- Carries a plug-in module's fan, outlet grille and cover. Sizes are from its front and underside.
- Bay: 86.5 mm wide; grounding strips need 1.25 mm a side.
- Fan: flanges 79.9 mm square at both ends and the middle, 79 mm between; centred 41.5 mm up, 23.2 to 108.2 mm back, lowered in. M4 screws from behind on a 71.5 mm square, round the air inlet.
- Grille: 78.6 mm wide, face 6.8 mm back.
- Cover: flush outside, flanges 0.8 mm thick down to 83.5 mm up; M3 screws 20.5 and 99.5 mm back, 88 mm up.
- Strips hook into slot pairs 10.2 mm apart, at 9.5 mm pitch: eight a side from 10.5 mm up, about 37 mm back; eight in the floor, centred, about 24.5 mm back.
- 150 N pulls the fan screws forward; if they give, the grille must stay in.
- Indoors; must conduct to the bay. 100,000 a year.

The fan has to drop in from above and bolt from behind, so the body is an open-topped trough, 84 mm wide, in zinc-plated 0.8 mm DC01. At this volume a progressive die pays.

Four rear ears take the fan screws and leave the inlet open. Each carries 38 N. On the upper ears the lever is about 5 mm and the width 9 mm, so free bending gives 38 x 5 / 0.96 = 200 MPa, close to where mild steel may yield. Four tabs therefore stand 0.3 mm in front of the grille and catch it if the ears give.

Above 81.8 mm the walls step in 0.85 mm, which sets the cover's flanges flush. The inside is 80.7 mm wide there, so the fan's flanges pass; the 0.6 mm collars, which give the M3 screws 1.4 mm of thread, stand clear of them. The front edges are hemmed, so the hand meets no raw edge except at the lower corners and on the four tabs, 5.7 mm back in the open front; these edges must be deburred.

CAD program (FreeCAD, mm):

```python
"""Body."""

import FreeCAD as App
import Part
from FreeCAD import Vector
from math import cos, radians, tan

W = 84
H = 93.5
D = 109
T, R = 0.8, 0.4  # sheet and inside bend radius
X, BEND, ROOF = W / 2, R + T, H - T
WALL = 81.3
STEP, STEP_ANGLE, STEP_Y = 0.85, 30, (7, 106)  # the walls step in behind the cover's flanges
HEM, FLOOR_HEM = 5, 4  # the hems stay open by one thickness
TAB_Z, TAB_X, TAB_Y, TAB_W = (14, 66.5), 37, 6.5, 5
EAR_X, EAR_W, EAR_HOLE = 31.2, 9, 4.5
SCREW_Y, SCREW_Z, COLLAR = (20.5, 99.5), 88, 0.6
FINGER = 4.75
SLOT_W, SLOT_SPAN = 1.8, 10.2  # room for the grounding strips' hooked legs to spread as the strips are pressed flat
SIDE_FINGERS, SIDE_STRIP_Y, SIDE_STRIP_Z = 17, 37, 48.5
FLOOR_FINGERS, FLOOR_STRIP_Y = 15, 24.5
FAN_HOLES = 71.5
FAN_Z = 41.5
GRILLE_X = 39.3


def across(axis, u, v, at):
    """The vector with u, v square to an axis and at along it: y, z across x; x, z across y; x, y across z."""
    return {"x": Vector(at, u, v), "y": Vector(u, at, v), "z": Vector(u, v, at)}[axis]


def edges_along(axis, shape):
    """The straight edges of a box that run along an axis."""
    way = across(axis, 0, 0, 1)
    return [e for e in shape.Edges if abs(e.tangentAt(e.FirstParameter).dot(way)) > 0.9]


def fold(axis, start, end, path):
    """Folded sheet, given by the corners of its middle line, from start to end along an axis."""
    path = [Vector(p[0], p[1], 0) for p in path]
    ways = [(b - a).normalize() for a, b in zip(path, path[1:])]
    normals = [Vector(-way.y, way.x, 0) for way in ways]
    middle = R + T / 2

    # each face of the sheet: its start, then the start, middle and end of every bend, then its end
    faces = []
    for offset in (T / 2, -T / 2):
        points = [path[0] + normals[0] * offset]
        for k, corner in enumerate(path[1:-1]):
            way_in, way_out = ways[k], ways[k + 1]
            turn = way_in.getAngle(way_out)
            setback = middle * tan(turn / 2)
            centre = corner + (way_out - way_in).normalize() * (middle / cos(turn / 2))
            bend_start = corner - way_in * setback + normals[k] * offset
            bend_end = corner + way_out * setback + normals[k + 1] * offset
            bend_middle = centre + (corner - centre).normalize() * (bend_start - centre).Length
            points += [bend_start, bend_middle, bend_end]
        points.append(path[-1] + normals[-1] * offset)
        faces.append([across(axis, p.x, p.y, start) for p in points])

    first = here = faces[0][0]
    edges = []
    for points in (faces[0], faces[1][::-1]):
        for k, point in enumerate(points):
            if k % 3 == 2:
                edges.append(Part.Arc(here, point, points[k + 1]).toShape())
                here = points[k + 1]
            elif (point - here).Length > 1e-6:
                edges.append(Part.LineSegment(here, point).toShape())
                here = point
    edges.append(Part.LineSegment(here, first).toShape())
    return Part.Face(Part.Wire(edges)).extrude(across(axis, 0, 0, end - start))


def pads(axis, start, end, places, w, h, r):
    """Rectangles of w x h, with corners of r, from start to end along an axis."""
    size = across(axis, w, h, end - start)
    solids = []
    for u, v in places:
        box = Part.makeBox(size.x, size.y, size.z, across(axis, u - w / 2, v - h / 2, start))
        solids.append(box.makeFillet(r, edges_along(axis, box)))
    return solids


def rounds(axis, start, end, places, d):
    """Cylinders from start to end along an axis."""
    way = across(axis, 0, 0, 1)
    return [Part.makeCylinder(d / 2, end - start, across(axis, u, v, start), way) for u, v in places]


def finger_places(count):
    return [(k - (count - 1) / 2) * FINGER for k in range(count)]


def finger_slots(count, y, middle=0):
    return [(y + s * SLOT_SPAN / 2, middle + u) for u in finger_places(count)[::2] for s in (-1, 1)]


SIDE_SLOTS = finger_slots(SIDE_FINGERS, SIDE_STRIP_Y, SIDE_STRIP_Z)

side, back, hem = X - T / 2, D - T / 2, 2 * R + T
knee, inner = WALL + 0.5, X - T - STEP

body = fold("y", BEND, D - BEND, [(0, T / 2), (side, T / 2), (side, WALL)])
for y0, y1 in ((STEP_Y[0], SIDE_STRIP_Y - 7), (SIDE_STRIP_Y + 7, STEP_Y[1])):
    body = body.fuse(
        fold("y", y0, y1, [(side, WALL), (side, knee), (side - STEP, knee + STEP / tan(radians(STEP_ANGLE))), (side - STEP, ROOF - R)])
    )

# hemmed front edges, with tabs that stand just clear of the grille and catch it under an overload
floor_hem = fold("x", -GRILLE_X, GRILLE_X, [(HEM, T / 2), (T / 2, T / 2), (T / 2, T / 2 + hem), (FLOOR_HEM, T / 2 + hem)])
body = body.fuse(fold("z", 3, WALL, [(side, HEM), (side, T / 2), (side - hem, T / 2), (side - hem, HEM)]))
for z in TAB_Z:
    tip = Part.makeBox(1.5, T, TAB_W, Vector(TAB_X, TAB_Y - T, z - TAB_W / 2))
    tip = tip.makeFillet(1, [e for e in edges_along("y", tip) if e.CenterOfMass.x < TAB_X + 0.1])
    body = body.fuse(
        fold("z", z - TAB_W / 2, z + TAB_W / 2, [(side - hem, HEM), (side - hem, TAB_Y - T / 2), (TAB_X + 1, TAB_Y - T / 2)])
    ).fuse(tip)

# rear ears: the seat of a fan 80
low, high = FAN_Z - FAN_HOLES / 2, FAN_Z + FAN_HOLES / 2
body = (
    body.fuse(fold("x", EAR_X, EAR_X + EAR_W, [(D - 5, T / 2), (back, T / 2), (back, low)]))
    .fuse(fold("z", WALL - EAR_W, WALL, [(side, D - 5), (side, back), (FAN_HOLES / 2, back)]))
    .fuse(pads("y", D - T, D, [(EAR_X + EAR_W / 2, low + 1), (EAR_X + EAR_W / 2, WALL - EAR_W / 2)], EAR_W, EAR_W, 1))
    .cut(rounds("y", D - T, D, [(FAN_HOLES / 2, low), (FAN_HOLES / 2, high)], EAR_HOLE))
)

# tapped collars, low enough to let the fan pass
screws = [(y, SCREW_Z) for y in SCREW_Y]
body = body.fuse(rounds("x", inner - COLLAR, inner, screws, 3 + T)).cut(rounds("x", inner - COLLAR, X, screws, 3))

body = body.cut(pads("x", X - T, X, SIDE_SLOTS[:-2], SLOT_W, FINGER, 0.4))
body = body.fuse(body.mirror(Vector(0, 0, 0), Vector(1, 0, 0))).fuse(floor_hem)
body = body.cut(pads("z", 0, T, [(x, y) for y, x in finger_slots(FLOOR_FINGERS, FLOOR_STRIP_Y)], FINGER, SLOT_W, 0.4))

result = body.removeSplitter()
Part.show(result)
```
